Two steel bars carry the guide rails of an upright ram and hang free below its end. This part ties them together there and carries the lower, floating support of the ball screw. Take as datum the point midway between the bars, in the plane of their milled rail seats. The bars' inner faces are 80 mm either side. The support's foot lies in the datum plane; it is 106 mm wide and 30 high, with M10 screws 42.5 mm and 8 mm dowels 20 mm either side of the datum. The screw must run parallel to the rails. In front, a turning fork sweeps to within 38 mm of the datum plane. With the ram raised, 1 kN at the tool puts up to 2.8 kN sideways on the two bars together. Quantity: 40 a year.

The screw binds unless its support sits square to the rails, so the seat has to be cut with the rail seats, after welding. That calls for a weldable piece with stock on it: S235 flat bar, sawn 160 mm long, 50 high and 35 thick.

It fits exactly between the bars, which are clamped against it for tacking, and so it also sets their spacing. Welded to both, it makes them share the side load.

Milling takes 5 mm off the face and leaves 30. The front then stays 8 mm clear of the fork. Two M10 threads and two reamed 8 mm dowel holes go right through, cut in the same clamping as the seats, so the support returns to its place after service.

The part in build123d (millimetres):

```python
"""Tail pad."""

from build123d import *

UP, DOWN, RIGHT, LEFT, BACK, FRONT = (Vector(w) for w in ((0, 0, 1), (0, 0, -1), (1, 0, 0), (-1, 0, 0), (0, 1, 0), (0, -1, 0)))
BOTH = (-1, 1)
CUT = Mode.SUBTRACT
SEAT_STOCK = 5
Z_RAIL_X = 100
BAR_T = 40
SUPPORT_BOLT = 42.5
SUPPORT_DOWEL = 20
TAIL_BOLT_ZS = (0,)
SCREW_PAD = (2 * Z_RAIL_X - BAR_T, 35, 50)  # the rail bars are clamped against the pads for tacking


def facing(point, way):
    """The place at a point whose z axis points that way."""
    across = RIGHT if abs(way.X) < 0.5 else BACK
    return Plane(point, x_dir=across - way * across.dot(way), z_dir=way).location


def on_y(y, spots):
    return [(x, y, z) for x, z in spots]


def bosses(points, way, d, length, mode=Mode.ADD):
    with Locations(*[facing(Vector(p) + way * length / 2, way) for p in points]):
        Cylinder(d / 2, length, mode=mode)


def holes(points, way, d, depth):
    """Plain holes into a face that looks that way."""
    bosses(points, -way, d, depth, CUT)


SUPPORT_DOWELS = [(s * SUPPORT_DOWEL, 0) for s in BOTH]


def support_bolts(zs):
    return [(s * SUPPORT_BOLT, z) for s in BOTH for z in zs]


zs = TAIL_BOLT_ZS

wide, stock, high = SCREW_PAD
with BuildPart() as pad:
    with BuildSketch(Plane.XZ):
        Rectangle(wide, high)
    extrude(amount=stock - SEAT_STOCK)
    holes(on_y(0, support_bolts(zs)), BACK, 10, stock)
    holes(on_y(0, SUPPORT_DOWELS), BACK, 8, stock)

result = pad.part
```
